The robot's right drive wheel is sprung against the chassis above it, and spring and rubber buffer need something to stand on. One a year.

Datum is the wheel axis and the outer face of the wheel housing's flange. The flange is 68 mm across; four M5 screw tips stand 3 mm out of it, on a 56 mm circle. Their square is turned 6 degrees, rear up: one tip lies 51 degrees above the line from the axis to the robot's rear, and the others follow every 90 degrees. From there the aluminium housing runs on as a plain barrel, 44 mm in diameter and 37 mm long. The wheel's hub begins 43 mm from the datum.

The chassis' underside is 50 mm above the axis. A coil spring, 30 mm outside and 25.6 inside, stands 20 mm from the datum, and must be 26 mm long when the wheel is up; it then presses with 50 N. Inside it a 20 mm rubber buffer hangs down to 30 mm above the axis. It carries up to 400 N on a bump.

The housing can't take more holes. Floor dirt and damp get in here.

With no holes to spare, the seat becomes a collar that is slid over the barrel and bonded with epoxy. A 44.3 mm bore leaves room for the adhesive, and the full 37 mm length gives it area. A 68 mm flange, 3.5 mm thick, has four holes for the screw tips. They fix the collar's angle, so the spring stands upright.

A flat pad 32 mm wide lies 24 mm above the axis: 50 - 24 = 26 mm for the spring. From it rises a 24 mm boss, 6 mm high, which keeps the coil in place and meets the buffer at 30 mm.

The buffer's 400 N spread over about 290 mm², or 1.4 MPa, which is little for nylon. So I sinter it in black PA12, which doesn't rust. Collar, pad and boss come in one piece, where metal would need turning and milling.

The model, in CadQuery:

```python
"""Right spring seat. The origin is the brief's datum; the wheel lies toward -x, the robot's rear toward +y, and z is up."""

import cadquery as cq

WHEEL_D = 220
AXLE_Z = WHEEL_D / 2
CLEAR = {3: 3.4, 4: 4.5, 5: 5.5, 6: 6.6, 8: 9, 12: 13.5}  # ISO 273 medium
CHASSIS_Z = 160
BUFFER = (20, 20)
HOUSINGS = {"Wheel": ("6202", 44, 44, 68, 8, 56, 5, 29)}
LIP = 3
PILOT = 2
DRIVE_BOX = (80, 160, 84)
DRIVE_X = 116
BOX_RAKE = 6  # degrees by which the housing's screws are turned, rear up
SEAT_X, SEAT_RISE, SEAT_D, SEAT_FLANGE = 224, 24, 50, 3.5  # the spring's seat on the wheel housing
DRIVE_SPRING = dict(wire=2.2, outer=30)
SEAT_BOND = 0.3  # the bore is this much wider than the barrel that is bonded into it
LEAD = 0.5  # lead-in chamfer


def make_left_spring_seat():
    """A collar on the wheel housing, bonded with epoxy; the tips of the housing's screws clock it."""
    _, depth, barrel, flange, thick, circle, thread, _ = HOUSINGS["Wheel"]
    length, middle = depth + LIP - (PILOT + thick), SEAT_X - DRIVE_X - DRIVE_BOX[0] - thick
    pad, boss = DRIVE_SPRING["outer"] / 2 + 1, DRIVE_SPRING["outer"] - 2 * DRIVE_SPRING["wire"] - 1.6
    bore = (barrel + SEAT_BOND) / 2

    block = cq.Workplane("XY").box(length, 2 * pad, SEAT_RISE, centered=(False, True, False))
    above = cq.Workplane("XY", origin=(0, 0, SEAT_RISE)).box(length, 2 * pad, SEAT_D, centered=(False, True, False))
    seat = cq.Workplane("YZ").circle(SEAT_D / 2).extrude(length).union(block).cut(above)
    seat = seat.union(cq.Workplane("YZ").circle(flange / 2).extrude(SEAT_FLANGE))

    # holds the spring, and meets the buffer
    seat = seat.union(
        cq.Workplane("XY", origin=(middle, 0, SEAT_RISE))
        .circle(boss / 2)
        .extrude(CHASSIS_Z - AXLE_Z - BUFFER[1] - SEAT_RISE)
    )

    seat = seat.cut(
        cq.Workplane("XY")
        .polyline([(0, 0), (0, bore + LEAD), (LEAD, bore), (length, bore), (length, 0)])
        .close()
        .revolve(360, (0, 0, 0), (1, 0, 0))
    )
    return seat.cut(
        cq.Workplane("YZ")
        .polarArray(circle / 2, 45 + BOX_RAKE, 360, 4)
        .circle(CLEAR[thread] / 2)
        .extrude(SEAT_FLANGE)
    )


result = make_left_spring_seat().mirror("YZ")
```
